Inside a servo, a plate holds the motor at the right distance from its first gear. Heights are from the middle of the case, depths rearward from the floor of the pocket that takes the plate.

The pocket is 27.2 mm wide, from 30.6 below to 13.4 above, with a half-round lower end and R3.2 upper corners. Two M3 threads in its floor stand at ±9.5, 9.3 above. A circuit board begins at depth 5.9.

The gear's axis is 3 below. Its ball bearing, 8 mm outside, 2.5 wide, inner ring 4.2 mm, starts at depth 0 and carries about 65 N. The motor's axis is 17.25 below. It has an 8 × 1.5 mm boss, two M2 threads 17 mm apart, and a shaft 5.3 mm long with a 4.74 mm pinion, whose wheel runs up to 0.3 mm ahead of the floor. Ahead of the two M2 threads the floor is open, with 2.6 mm to the next gear for the screws' 2 mm heads. The motor weighs 57 g and gives 76 mN m. 500 a year.

The 14.25 mm between gear and motor decides how this fine mesh runs. Bearing seat, motor pilot and outline are therefore milled in one set-up, from 6061-T6 plate.

Thickness is 3 mm. The bearing takes 2.5 of it, and 0.5 mm remains as a shoulder with a 6.5 mm hole, clear of the inner ring. With the motor on the back, its 5.3 mm shaft reaches 2.3 mm ahead of the plate, across the wheel. The pilot hole goes right through at 8.02 mm, so the pinion passes with the motor fitted.

The bearing's seat is also 8.02 mm. So thin a ring would be squeezed by a press fit, and it is bonded.

The outline has 0.03 mm of play all round in the pocket, which locates the plate and takes the motor's torque. The two M3 screws clamp. They are countersunk, because the board leaves 2.9 mm and a cap head needs 3. Their cones also pull the plate sideways, but only within this play, and the 14.25 mm stays as milled.

The part in CadQuery (millimetres):

```python
"""Motor plate."""

import cadquery as cq

WIDTH = 36
HEIGHT = 70
LEAD = 0.3
CLEAR = {2: 2.2, 3: 3.4}
SINK_D = 6.72
WALL = 3.2
SPIGOT_PLAY = 0.03
ROOM_W, ROOM_H = WIDTH - 2 * WALL, HEIGHT - 2 * WALL
LIP = 1.2  # the pocket lies this far inside the case's inner outline


class Gear:
    """Spur teeth of 20 degrees."""

    def __init__(self, module, teeth):
        self.module = module
        self.teeth = teeth

    @property
    def pitch_r(self):
        return self.module * self.teeth / 2


MOTOR_PINION, WHEEL_1 = Gear(0.3, 13), Gear(0.3, 82)
PINION_1, WHEEL_2 = Gear(0.4, 11), Gear(0.4, 60)
PINION_2, WHEEL_3 = Gear(0.6, 12), Gear(0.6, 42)
PINION_3, OUTPUT_GEAR = Gear(0.8, 13), Gear(0.8, 32)
OUTPUT_UP = 17
GEAR_3_UP = OUTPUT_UP - OUTPUT_GEAR.pitch_r - PINION_3.pitch_r
GEAR_2_UP = GEAR_3_UP - WHEEL_3.pitch_r - PINION_2.pitch_r
GEAR_1_UP = GEAR_2_UP + WHEEL_2.pitch_r + PINION_1.pitch_r
MOTOR_UP = GEAR_1_UP - WHEEL_1.pitch_r - MOTOR_PINION.pitch_r
PLATE_T = 3
BEARING_D, BEARING_W = 8, 2.5
SHOULDER_D = 6.5
SMALL_SEAT_D, SMALL_LEAD = BEARING_D + 0.02, 0.2  # the thin rings of the MR83 are bonded
MOTOR_BOSS_D = 8
MOTOR_PILOT_D = MOTOR_BOSS_D + 0.02
MOTOR_SCREWS = [(side * 8.5, MOTOR_UP) for side in (1, -1)]
PLATE_TOP = 13.4
PLATE_R = 3.2
PLATE_SCREWS = [(side * 9.5, 9.3) for side in (1, -1)]

half = ROOM_W / 2 - LIP - SPIGOT_PLAY
bottom = LIP - ROOM_H / 2 + SPIGOT_PLAY
top = PLATE_TOP - SPIGOT_PLAY
top_radius = PLATE_R - SPIGOT_PLAY

plate = (
    cq.Workplane("XY")
    .moveTo(-half, bottom + half)
    .threePointArc((0, bottom), (half, bottom + half))
    .lineTo(half, top - top_radius)
    .tangentArcPoint((half - top_radius, top), relative=False)
    .lineTo(-half + top_radius, top)
    .tangentArcPoint((-half, top - top_radius), relative=False)
    .close()
    .extrude(PLATE_T)
    .faces("<Z").edges().chamfer(LEAD)
)

# bearing seat, open at the bottom, and its shoulder
plate = (
    plate.faces("<Z").workplane(origin=(0, GEAR_1_UP, 0))
    .cskHole(SMALL_SEAT_D, SMALL_SEAT_D + 2 * SMALL_LEAD, 90, depth=BEARING_W)
    .faces(">Z").workplane(origin=(0, GEAR_1_UP, 0))
    .hole(SHOULDER_D)
)

# motor pilot and screws
plate = (
    plate.faces(">Z").workplane(origin=(0, MOTOR_UP, 0))
    .cskHole(MOTOR_PILOT_D, MOTOR_PILOT_D + 2 * LEAD, 90)
    .faces(">Z").workplane(origin=(0, 0, 0))
    .pushPoints(MOTOR_SCREWS)
    .hole(CLEAR[2])
)

# countersunk plate screws
plate = (
    plate.faces(">Z").workplane(origin=(0, 0, 0))
    .pushPoints(PLATE_SCREWS)
    .cskHole(CLEAR[3], SINK_D, 90)
)

result = plate
```
